- Job: hold ten beater wires in the hub of a hand whisk and cover their ends.
- Datum: lower end of the hub's solid plastic core, which is 31 mm long. The core is 17.3 mm across at mid-length and narrows by 0.55° a side toward both ends.
- Wires: flat, 2 × 0.9 mm, every 36°. They lie in open-topped grooves 0.9 mm deep that run 8 mm in from each end of the core.
- The wires leave both ends nearly parallel to the axis. They start to bend away 13 mm below the core and 11 mm above it.
- Loads: 300 N mm of torque if the head is blocked, and 100 N of pull along the axis.
- The wires must not rattle. The core must not creep out.
- Food and dishwasher at 70 °C; 300,000 a year.

The wires need a steady squeeze all round, and the core already tapers toward both ends. A thin tube swaged down onto that taper gives the squeeze without screws or welds. I use 304 tube with a 0.4 mm wall, bought slightly over 18 mm across so that it slides over the core and lets the wires in. As set, it is 18 mm across at mid-length and narrows by 0.55° a side to about 17.65 mm at each end. That leaves 0.85 mm for a 0.9 mm wire at the groove's mouth, so each wire is pinched by 0.05 mm.

The sleeve is 36 mm long and stands 2.5 mm past the core at both ends. This gives room for one ball-shaped stake at each end, 0.75 mm deep and 0.7 mm from the rim, in front of the core's end face. The two stakes are on opposite sides, each between two wires. The overhang leaves a shallow open recess that must be rinsed.

The part in FreeCAD (millimetres):

```python
"""Hub sleeve. As set: swaged down on the core and the wires, and staked at each end of the core between two wires.
z = 0 is the sleeve's lower rim, 2.5 mm below the core's lower end."""

from math import radians, tan
import FreeCAD as App
import Part
from FreeCAD import Vector

SHEET = 0.4  # wall of the sleeve
SLEEVE_D = 18
SLEEVE_L = 36
SWAGE = 0.55  # degrees by which the sleeve is swaged in toward both ends, onto the core's draft
STAKE_R = 2.2
STAKE_DEPTH = 0.75
STAKE_IN = 0.7
SWAGE_SLOPE = tan(radians(SWAGE))
CORE_R = SLEEVE_D / 2 - SHEET


def barrel(outer, length):
    """A hub piece that narrows from its middle to both ends."""
    end = outer - length / 2 * SWAGE_SLOPE
    lower = Part.makeCone(end, outer, length / 2)
    upper = Part.makeCone(outer, end, length / 2, Vector(0, 0, length / 2))
    return lower.fuse(upper)


reach = SLEEVE_D / 2 - SLEEVE_L / 2 * SWAGE_SLOPE + STAKE_R - STAKE_DEPTH
punches = [Vector(0, -reach, STAKE_IN),
           Vector(0, reach, SLEEVE_L - STAKE_IN)]  # the upper stake is at the back

bore = barrel(CORE_R, SLEEVE_L)
sleeve = barrel(SLEEVE_D / 2, SLEEVE_L)
for punch in punches:
    bore = bore.cut(Part.makeSphere(STAKE_R + SHEET, punch))
    sleeve = sleeve.cut(Part.makeSphere(STAKE_R, punch))
sleeve = sleeve.cut(bore)

result = sleeve
Part.show(result)
```
